A lift carries the comb holder of our 96-well bead processor in front of it. Two side arms join holder and lift, and must keep the holder level, since 4 mm rods enter its sleeves with 0.25 mm a side.

Datum is the middle of the comb at its upper face, y to the back. Two cross bars, 104 mm long, lie at y = ±68.2 with an M3 thread in each end at z = 0. The lift's carriage is also 104 mm wide. Its sides have M4 threads at y = 93 and 119, z = -14, and 3 mm dowels at the same y, z = -26.

A stalled motor puts 140 N upward on the comb's middle, shared by the pair. At y = 80 the arms pass a wall through slots whose outer edges are 6 mm outside the bars' ends. Behind that, the other lift's arms come down to z = 23. A 2 mm pin crosses above each arm at y = 91, z = 6. Yearly need: 800.

Everything the arm joins lies in one plane, so it can be a flat plate. I laser-cut it from 3.04 mm aluminium 5052-H32, finish the precise holes on a mill and anodise it. At that thickness it passes the wall's slot with 3 mm outside it, and the same piece fits left and right.

Level comes from the dowels. With screws alone, 0.5 mm of play over 26 mm would let the far bar move 3.3 mm. One dowel has a 3.02 mm hole. The other has a slot of 4 x 3.02 mm pointing at the first, so small errors in spacing do not matter.

The arm deepens from 15 mm at the front to 26 mm near the wall, as the moment grows. There, a stall gives 70 x 75 / (3.04 x 25.6² / 6) = 16 MPa. Behind the wall it steps down to the carriage, with its top at z = 2, so the crossing pin clears it by 3 mm. The step is the weakest place: 15.1 mm is left between its two inner corners, and a stall gives 70 x 81.5 / (3.04 x 15.1² / 6) = 49 MPa. The sheet yields at about 190 MPa, so it holds.

The part in FreeCAD (millimetres):

```python
"""Side arm. Behind the wall it steps down to the carriage, where two dowels set it level.

Drawn flat: x here is the brief's y, y is the brief's z, and the thickness lies along z."""

import FreeCAD as App
import Part
from FreeCAD import Vector
import math

THICK = 3.04
STATION_R = 187
DOWEL_SLIP = 3.02
DOWEL_SLOT = (4, DOWEL_SLIP)  # the second dowel of a pair stands in a slot that points at the first
LIFT_Y = 293
CARRIAGE, ARM_Y, ARM_SCREW_Z, ARM_DOWEL_Z = (104, 36, 40), 13, 4, -8
COMB_CARRIAGE_Z = 213
HOLDER_Z = 231
BAR_Y = 68.2
BAR_W = 8
BAR_LOW = -4
BAR_HIGH = 10
CLEAR = {2.5: 2.9, 3: 3.4, 4: 4.5, 5: 5.5}  # clearance holes
SIDES = (1, -1)


def grid(dx, dy, nx=2, ny=2):
    return [((i - (nx - 1) / 2) * dx, (j - (ny - 1) / 2) * dy) for i in range(nx) for j in range(ny)]


def rounded_polygon(points, radius):
    """Closed wire through the points, with an arc at every corner."""
    points = [Vector(x, y, 0) for x, y in points]
    arcs = []
    for i, corner in enumerate(points):
        back = (points[i - 1] - corner).normalize()
        ahead = (points[(i + 1) % len(points)] - corner).normalize()
        half = back.getAngle(ahead) / 2
        reach = radius / math.tan(half)
        inward = (back + ahead).normalize()
        middle_point = corner + inward * (radius / math.sin(half) - radius)
        arcs.append((corner + back * reach, middle_point, corner + ahead * reach))
    edges = []
    for i, arc in enumerate(arcs):
        edges.append(Part.LineSegment(arcs[i - 1][2], arc[0]).toShape())
        edges.append(Part.Arc(*arc).toShape())
    return Part.Wire(edges)


def slot(x, y, length, width):
    """Closed wire of a slot along x, centred on (x, y)."""
    r, c = width / 2, (length - width) / 2
    a, b = Vector(x - c, y - r, 0), Vector(x + c, y - r, 0)
    d, e = Vector(x + c, y + r, 0), Vector(x - c, y + r, 0)
    return Part.Wire([
        Part.LineSegment(a, b).toShape(),
        Part.Arc(b, Vector(x + c + r, y, 0), d).toShape(),
        Part.LineSegment(d, e).toShape(),
        Part.Arc(e, Vector(x - c - r, y, 0), a).toShape(),
    ])


SIDE_DOWELS = [(LIFT_Y - STATION_R + s * ARM_Y, COMB_CARRIAGE_Z - HOLDER_Z + ARM_DOWEL_Z) for s in SIDES]

middle, front = LIFT_Y - STATION_R, -BAR_Y - BAR_W / 2
rear, step, z = middle + CARRIAGE[1] / 2, middle - CARRIAGE[1] / 2, COMB_CARRIAGE_Z - HOLDER_Z
low, high = z + ARM_DOWEL_Z - 5, z + CARRIAGE[2] / 2

outline = rounded_polygon([(front, BAR_LOW - 1), (step - 13, BAR_LOW - 1), (step - 2, low), (rear, low), (rear, high), (step, high), (step - 8, 21), (front + 20, BAR_HIGH), (front, BAR_HIGH)], 2)
p = Part.Face(outline).extrude(Vector(0, 0, THICK))

for spots, d in ((grid(2 * BAR_Y, 0, 2, 1), 3.1), ([(middle + s * ARM_Y, z + ARM_SCREW_Z) for s in SIDES], CLEAR[4]), (SIDE_DOWELS[:1], DOWEL_SLIP)):
    for x, y in spots:
        p = p.cut(Part.makeCylinder(d / 2, THICK + 2, Vector(x, y, -1)))

slot_cut = Part.Face(slot(*SIDE_DOWELS[1], *DOWEL_SLOT)).extrude(Vector(0, 0, THICK + 2))
p = p.cut(slot_cut.translated(Vector(0, 0, -1)))

result = p
Part.show(result)
```
